This part closes the rear of a servo motor, carries the rear bearing and houses the feedback. z runs rearward from the housing's end face; angles start at the terminal box's side.

- Housing: outside 140 square, with coves at the corners that let a key reach the motor's M10 mounting screws, on radius 82.5 at 45°; bore 120, O-ring of 2 mm cord; M6 threads on radius 67 at 33.5° and every 90°; 4 mm pin at -33.5°, 6 proud.
- Bearing 47 x 14, z -5 to 9, free to slide, with a 2.2 mm spring washer behind it: 230 N radial, 90 N axial.
- Resolver: rim 52.4 x 4, front at z 22, body 46; three M4 clamps on radius 30.5 from 30°. Three M3 board pillars on the same radius from 90°.
- Lid: spigot 99.96 x 7 at z 76; M4 screws on a 78 square.
- Terminal box: seat 70 from the axis, centred at z 26; M4 screws 28 (along z) x 34. Bare pads round these screws earth the motor through the seat.

Motor leads must pass from the winding to the box. Channel 155 square, IP65, 100 °C, 5,000 a year.

Ribs for the lid's screws make the drum wall up to nearly 15 mm thick, too heavy for sound pressure casting. The shield is therefore A356 from a gravity die, with 1.4 mm of stock on machined faces, then painted. The machined faces are masked and stay bare: the terminal box's seat and the joint with the housing carry the earth.

A 6 mm plate takes the M6 screws. Behind it a drum tapers from 109 to 107 mm and surrounds the feedback. The hub holds the bearing in front and the resolver behind. Its bearing seat, 47.02 mm, lets the outer ring slide, and is turned in one clamping with the spigot so that the rotor runs true.

The hub's face lies at z 25.8. The resolver's rim stands 0.2 mm proud of it, so the clamps press on the rim.

The leads pass a curved slot, 8 mm wide over 56° at radius 40.5, and turn up through a hollow pedestal, which a slide in the die forms. The 400 V leads bend over the edges of the slot and of the opening from the drum into the pedestal, and sharp edges could cut them, so both are rounded to 1 mm. The slot's rounds are cast; a slot 9 mm wide would end 0.6 mm from the drum's corner radius, and the round there takes 0.9 mm. At the opening the slide leaves flash and the die can't form a round, so it is cut there on every casting, and all flash is cleared, before leads are drawn through. Two shallow notches in the drum's end let a blade lift the lid. Two small lugs stand opposite the pedestal.

The model, in build123d:

```python
"""Rear shield, with z = 0 at its joint face with the housing.

Names that end in _X are places along the motor's axis, from the front flange's mounting face; the joint face lies at SHIELD_X."""

import functools
import math
from build123d import *

STOCK = 1.4
DRAFT = 1.5  # outside faces, degrees
CORE_DRAFT = 2  # inside faces
LEAD_IN = 0.5  # chamfer on seats and spigots
SEAM = 0.5  # chamfer round the end of the drum
PITCH = {3: 0.5, 4: 0.7, 5: 0.8, 6: 1, 8: 1.25, 12: 1, 20: 1.5}
CLEAR = {3: 3.4, 4: 4.5, 5: 5.5, 6: 6.6}
DRILL_POINT = 140
M4_THREAD = 10.5
PILLAR_THREAD = 7
RING_DEPTH = 1.65
RING_GROOVE = 2.8
RING_LAND = 2
RING_LEAD = 1.2
SPIGOT_L, SPIGOT_PLAY = 7, 0.04
FLANGE = 140
CAST_R = 1.5
SHIELD_X = 208
FLAT_W = 50
SHOULDER, LOBE = 62, 43.5  # outer face and flank of the lobes beside each cove
COVE_R = 12
RIB_OUTLINE = [(FLANGE / 2, FLAT_W / 2, 1), (66.5, 26.5, 1), (SHOULDER, 34, 6), (SHOULDER, LOBE, 2)]  # an eighth: x, y, corner radius
TIE_R, TIE_ANGLE = 67, 33.5  # the four screws of each end shield, one in every other lobe
PIN_D = 4
PLATE_T = 6
LID_X = 284
SHIELD_L = LID_X - SHIELD_X
DRUM_D, DRUM_END_D = 109, 107
DRUM_RIBS, DRUM_RIBS_END, DRUM_RIB_R = 92, 89, 5  # the screw ribs are the corners of a square
LUG_T, LUG_GAP, LUG_L = 6, 5, 24
DRUM_BORE, DRUM_FLOOR_D, DRUM_FLOOR = 100, 95, 1  # register of the lid; front face of the bearing wall
REAR_ROOM_D, REAR_HUB_D, RESOLVER_HUB_D = 109, 66, 60
HUB_FACE_X, HUB_BOSS_R, HUB_BOSS_D = 233.8, 30.5, 9  # the resolver's rim stands 0.2 proud, for its clamps
WIRE_SLOT_R, WIRE_SLOT_W, WIRE_SLOT_ANGLE = 40.5, 8, 56
WIRE_EDGE_R = 1  # on the edges that the leads bend over
PEDESTAL_X, PEDESTAL_L, PEDESTAL_W = 234, 42, 49  # seat of the terminal box
PEDESTAL_SCREWS = (28, 34)
LID_SCREWS = 78
PRY_W, PRY_DEPTH, PRY_REACH, PRY_ANGLES = 8, 1.5, 2, (152, 332)  # notches in the drum's end, where a blade lifts the lid
BOX_DRAFT = 1
STATOR_D = 120
REAR_BEARING, REAR_BEARING_X = (20, 47, 14), 203  # ISO 15 size 6204
REAR_BEARING_END = REAR_BEARING_X + REAR_BEARING[2]
WAVE_H = 2.2
RESOLVER_X = 230
RESOLVER_D = 46
RESOLVER_PILOT = 52.4
UP = (Align.CENTER, Align.CENTER, Align.MIN)


def polar(r, angle):
    return r * math.cos(math.radians(angle)), r * math.sin(math.radians(angle))


def ring_of(r, count, start=0):
    return [polar(r, start + k * 360 / count) for k in range(count)]


def corners(size, at=(0, 0)):
    return [(at[0] + i * size[0] / 2, at[1] + j * size[1] / 2) for i, j in ((1, 1), (-1, 1), (-1, -1), (1, -1))]


def lean(height, angle):
    return height * math.tan(math.radians(angle))


def reach(edge):
    """How far the middle of an edge lies from the axis."""
    return math.hypot((edge @ 0.5).X, (edge @ 0.5).Y)


def outline(points, plane=Plane.XY):
    """A closed sketch through (x, y) or (x, y, corner radius)."""
    flat = [p[:2] for p in points]
    if sum(a[0] * b[1] - a[1] * b[0] for a, b in zip(flat, flat[1:] + flat[:1])) < 0:
        flat.reverse()
    with BuildSketch(plane) as sketch:
        Polygon(*flat, align=None)
        for radius in sorted({p[2] for p in points if len(p) == 3}):
            spots = [p[:2] for p in points if p[2:] == (radius,)]
            fillet([v for v in sketch.vertices() if any(math.dist((v.X, v.Y), s) < 1e-4 for s in spots)], radius)
    return sketch.sketch


def turned(points):
    """A half section through (radius, z), to revolve about z."""
    return outline(points, Plane.XZ)


def ribbed(eighth=RIB_OUTLINE, z=0):
    """The housing's outside: four flats, eight lobes, and four coves that let a key reach the mounting screws."""
    quarter, points = [*eighth, (LOBE, LOBE, COVE_R), *[(y, x, r) for x, y, r in eighth[::-1]]], []
    for _ in range(4):
        points += quarter
        quarter = [(-y, x, r) for x, y, r in quarter]
    return outline(points, Plane.XY.offset(z))


def drafted(sketch, height, angle):
    """A level sketch extruded up, or down if the height is negative, with sides that lean in by the angle."""
    way = (0, 0, math.copysign(1, height))
    with BuildPart() as prism:
        extrude(sketch, abs(height), dir=way)
        draft(prism.faces().filter_by(Axis.Z, reverse=True), Plane(sketch.face().center(), z_dir=way), angle)
    return prism.part


def drill_depth(d, thread):
    return thread + 2 * PITCH[d]


def tapped(d, thread):
    """A blind tapped hole from z = 0 down, with its core hole and the drill's point."""
    core, deep = (d - PITCH[d]) / 2, drill_depth(d, thread)
    with BuildPart() as hole:
        revolve(turned([(0, 0), (d / 2, 0), (d / 2, -thread), (core, -thread), (core, -deep), (0, -deep - lean(core, 90 - DRILL_POINT / 2))]), Axis.Z)
    return hole.part


def cast_spigot(d, root, end, blend=CAST_R):
    """The half section of a spigot as cast, between two levels, with its draft and a foot that carries the blend."""
    foot, under = d / 2 + blend + 1, root - math.copysign(1, end - root)
    return turned([(0, under), (foot, under), (foot, root), (d / 2, root, blend), (d / 2 - lean(abs(end - root), CORE_DRAFT), end), (0, end)])


def spigot_cut(bore, face, way):
    """What the lathe takes off round a spigot that stands on the face at z: joint face, register, O-ring groove and lead-in."""
    r, root, far = (bore - SPIGOT_PLAY) / 2, bore / 2 - RING_DEPTH, FLANGE
    steps = [(far, 0), (r, 0), (r, RING_LAND), (root, RING_LAND), (root, RING_LAND + RING_GROOVE), (r, RING_LAND + RING_GROOVE),
             (r, SPIGOT_L - LEAD_IN), (r - LEAD_IN, SPIGOT_L), (r - LEAD_IN, SPIGOT_L + 1), (far, SPIGOT_L + 1)]
    return turned([(radius, face + way * z) for radius, z in steps])


def notched_points(size, screws, boss_r, blend):
    """A rectangle with its four corners left out round screw bosses."""
    a, b, c, d = size[0] / 2, size[1] / 2, screws[0] / 2 - boss_r, screws[1] / 2 - boss_r
    quarter = [(a, d, blend), (c, d, min(boss_r - 1, a - c - blend - 0.5)), (c, b, blend)]
    half = quarter + [(-x, y, r) for x, y, r in quarter[::-1]]
    return half + [(-x, -y, r) for x, y, r in half]


def notched(size, screws, boss_r, blend, z=0, at=(0, 0)):
    return outline([(at[0] + x, at[1] + y, r) for x, y, r in notched_points(size, screws, boss_r, blend)], Plane.XY.offset(z))


TIE_SCREWS = ring_of(TIE_R, 4, TIE_ANGLE)
PIN_AT = polar(TIE_R, -TIE_ANGLE)
CLAMP_SCREWS = ring_of(HUB_BOSS_R, 3, 30)
PILLARS = ring_of(HUB_BOSS_R, 3, 90)
DRUM_SCREWS = corners((LID_SCREWS, LID_SCREWS))
HUB_NOSE = REAR_BEARING_X - 2 - SHIELD_X
HUB_FACE = HUB_FACE_X - SHIELD_X
SPRING_SEAT = REAR_BEARING_END + WAVE_H - SHIELD_X
RESOLVER_SEAT = RESOLVER_X - SHIELD_X
HUB_THROAT, HUB_WEB = 38, 3
PEDESTAL = PEDESTAL_X - SHIELD_X
FLOAT_PLAY = 0.02  # the rear bearing slides in its seat
REAR_SEAT_R = (REAR_BEARING[1] + FLOAT_PLAY) / 2
REAR_SEAT = [(REAR_SEAT_R + LEAD_IN, HUB_NOSE), (REAR_SEAT_R, HUB_NOSE + 1), (REAR_SEAT_R, SPRING_SEAT), (HUB_THROAT / 2 - 1, SPRING_SEAT)]
RESOLVER_RECESS = [(RESOLVER_PILOT / 2 + LEAD_IN, HUB_FACE), (RESOLVER_PILOT / 2, HUB_FACE - LEAD_IN), (RESOLVER_PILOT / 2, RESOLVER_SEAT)]
LID_SEAT = [(DRUM_BORE / 2 + LEAD_IN, SHIELD_L), (DRUM_BORE / 2, SHIELD_L - RING_LEAD), (DRUM_BORE / 2, SHIELD_L - SPIGOT_L - 1)]


def drum_room():
    """The hollow of the drum, as cast."""
    with BuildPart() as room:
        revolve(turned([(0, PLATE_T), (DRUM_FLOOR_D / 2, PLATE_T, CAST_R), (DRUM_BORE / 2 - 1, SHIELD_L + STOCK), (0, SHIELD_L + STOCK)]), Axis.Z)
    return room.part


def wire_shaft():
    """The way up through the pedestal, which a slide forms."""
    mouth = Plane((FLANGE / 2 + 2 * STOCK, 0, PEDESTAL), x_dir=(0, 0, 1), z_dir=(1, 0, 0))
    return mouth * drafted(notched((PEDESTAL_L - 8, PEDESTAL_W - 8), PEDESTAL_SCREWS, 4.5, 2.5), -32, CORE_DRAFT)


@functools.cache
def rear_shield_casting():
    end, top = SHIELD_L + STOCK, HUB_FACE + STOCK
    seat, pilot, hub = REAR_BEARING[1] / 2 - STOCK, RESOLVER_PILOT / 2 - STOCK, REAR_HUB_D / 2
    with BuildPart() as casting:
        add(drafted(ribbed(z=-STOCK), PLATE_T + STOCK, DRAFT))
        with Locations((0, 0, PLATE_T)):
            Cone(DRUM_D / 2, DRUM_END_D / 2, end - PLATE_T, align=UP)
        with BuildSketch(Plane.XY.offset(PLATE_T)):  # ribs for the lid's screws
            RectangleRounded(DRUM_RIBS, DRUM_RIBS, DRUM_RIB_R + (DRUM_RIBS - DRUM_RIBS_END) / 2)
        extrude(amount=end - PLATE_T, taper=math.degrees(math.atan2((DRUM_RIBS - DRUM_RIBS_END) / 2, end - PLATE_T)))
        fillet(casting.faces().filter_by(Plane.XY).sort_by(Axis.Z)[1].inner_wires()[0].edges(), CAST_R)
        with BuildSketch(Plane.XY.offset(PLATE_T)):  # two lugs
            with Locations(*[(0.3 - FLANGE / 2, side * (LUG_GAP + LUG_T) / 2) for side in (-1, 1)]):
                RectangleRounded(19, LUG_T + 0.6, 1.2, align=(Align.MIN, Align.CENTER))
        extrude(amount=LUG_L, taper=DRAFT)
        with BuildSketch(Plane.XY.offset(-STOCK)):  # pedestal
            with Locations((FLANGE / 2 + 1.5 * STOCK, 0)):
                Rectangle(28, PEDESTAL_W, align=(Align.MAX, Align.CENTER))
        extrude(amount=PEDESTAL + PEDESTAL_L / 2 + STOCK, taper=BOX_DRAFT)
        revolve(cast_spigot(STATOR_D + 2 * STOCK, -STOCK, -SPIGOT_L), Axis.Z)
        revolve(turned([(0, -SPIGOT_L), (REAR_ROOM_D / 2, -SPIGOT_L), (REAR_ROOM_D / 2 - 0.5, DRUM_FLOOR, CAST_R), (0, DRUM_FLOOR)]), Axis.Z, mode=Mode.SUBTRACT)
        add(Rot(Z=180) * drum_room(), mode=Mode.SUBTRACT)  # turned, so that the seam of its face lies clear of the pedestal
        add(wire_shaft(), mode=Mode.SUBTRACT)
        revolve(turned([(0, HUB_NOSE), (hub - 0.5, HUB_NOSE), (hub, DRUM_FLOOR, 2), (hub + 3, DRUM_FLOOR), (hub + 3, PLATE_T),
                        (RESOLVER_HUB_D / 2 + 2, PLATE_T, 2), (RESOLVER_HUB_D / 2, top), (0, top)]), Axis.Z)  # hub
        narrow, wide = WIRE_SLOT_W / 2, WIRE_SLOT_W / 2 + 0.4  # curved opening for the leads
        slot = turned([(WIRE_SLOT_R - narrow, DRUM_FLOOR), (WIRE_SLOT_R + narrow, DRUM_FLOOR), (WIRE_SLOT_R + wide, PLATE_T), (WIRE_SLOT_R - wide, PLATE_T)])
        revolve(slot.rotate(Axis.Z, -WIRE_SLOT_ANGLE / 2), Axis.Z, WIRE_SLOT_ANGLE, mode=Mode.SUBTRACT)
        with Locations(*[Rot(Z=side * WIRE_SLOT_ANGLE / 2) * Pos(WIRE_SLOT_R, 0, DRUM_FLOOR) for side in (-1, 1)]):
            Cone(narrow, wide, PLATE_T - DRUM_FLOOR, align=UP, mode=Mode.SUBTRACT)
        for z in (DRUM_FLOOR, PLATE_T):
            fillet([e for e in casting.edges().filter_by_position(Axis.Z, z - 0.01, z + 0.01) if abs(reach(e) - WIRE_SLOT_R) < wide + 0.05], WIRE_EDGE_R)
        with Locations(*[(x, y, PLATE_T - 1) for x, y in CLAMP_SCREWS + PILLARS]):  # bosses for the resolver's clamps and the board; two stand partly on the slot's round
            Cone(HUB_BOSS_D / 2 + lean(top - PLATE_T, CORE_DRAFT), HUB_BOSS_D / 2, top - PLATE_T + 1, align=UP)
        revolve(turned([(0, HUB_NOSE), (seat + 0.3, HUB_NOSE), (seat - 0.4, SPRING_SEAT - STOCK, CAST_R), (HUB_THROAT / 2, SPRING_SEAT - STOCK), (HUB_THROAT / 2 + 0.2, SPRING_SEAT + HUB_WEB),
                        (RESOLVER_D / 2, SPRING_SEAT + HUB_WEB, CAST_R), (RESOLVER_D / 2 + 0.4, RESOLVER_SEAT + STOCK), (pilot, RESOLVER_SEAT + STOCK), (pilot + 0.2, top), (0, top)]),
                Axis.Z, mode=Mode.SUBTRACT)  # cored seats of the bearing and the resolver
    return casting.part


hub = HUB_BOSS_R + HUB_BOSS_D
with BuildPart() as shield:
    add(rear_shield_casting())
    fillet([e for e in shield.edges().filter_by_position(Axis.Z, PLATE_T + 2, PEDESTAL + PEDESTAL_L / 2).filter_by(GeomType.LINE, reverse=True)
            if DRUM_FLOOR_D / 2 < reach(e) < DRUM_BORE / 2 - 1], WIRE_EDGE_R)  # opening from the drum into the pedestal, cleared of flash
    revolve(spigot_cut(STATOR_D, 0, -1), Axis.Z, mode=Mode.SUBTRACT)
    revolve(turned([(0, HUB_NOSE), *REAR_SEAT, (0, SPRING_SEAT)]), Axis.Z, mode=Mode.SUBTRACT)
    revolve(turned([(0, RESOLVER_SEAT), *RESOLVER_RECESS[::-1], (hub, HUB_FACE), (hub, HUB_FACE + 2), (0, HUB_FACE + 2)]), Axis.Z, mode=Mode.SUBTRACT)
    revolve(turned([(0, LID_SEAT[-1][1]), *LID_SEAT[::-1], (FLANGE, SHIELD_L), (FLANGE, SHIELD_L + 2), (0, SHIELD_L + 2)]),
            Axis.Z, mode=Mode.SUBTRACT)  # face and register for the lid
    chamfer(shield.faces().sort_by(Axis.Z)[-1].outer_wire().edges(), SEAM)
    with BuildSketch(Plane.XY.offset(SHIELD_L)):
        with Locations(*[Rot(Z=angle) * Pos(DRUM_END_D / 2 - PRY_REACH, 0) for angle in PRY_ANGLES]):
            RectangleRounded(PRY_W, PRY_W, PRY_REACH, align=(Align.MIN, Align.CENTER))
    extrude(amount=-PRY_DEPTH, mode=Mode.SUBTRACT)
    with Locations((FLANGE / 2, 0, PEDESTAL)):  # seat of the terminal box
        Box(4, 2 * FLAT_W, 2 * PEDESTAL_L, align=(Align.MIN, Align.CENTER, Align.CENTER), mode=Mode.SUBTRACT)
    with Locations(*TIE_SCREWS):
        Cylinder(CLEAR[6] / 2, PLATE_T, align=UP, mode=Mode.SUBTRACT)
    with Locations(PIN_AT):
        Cylinder(CLEAR[PIN_D] / 2, PLATE_T, align=UP, mode=Mode.SUBTRACT)
    with Locations(*[(x, y, SHIELD_L) for x, y in DRUM_SCREWS], *[(x, y, HUB_FACE) for x, y in CLAMP_SCREWS],
                   *[Location((FLANGE / 2, y, PEDESTAL + z), (0, 90, 0)) for z, y in corners(PEDESTAL_SCREWS)]):
        add(tapped(4, M4_THREAD), mode=Mode.SUBTRACT)
    with Locations(*[(x, y, HUB_FACE) for x, y in PILLARS]):
        add(tapped(3, PILLAR_THREAD), mode=Mode.SUBTRACT)

result = shield.part
```
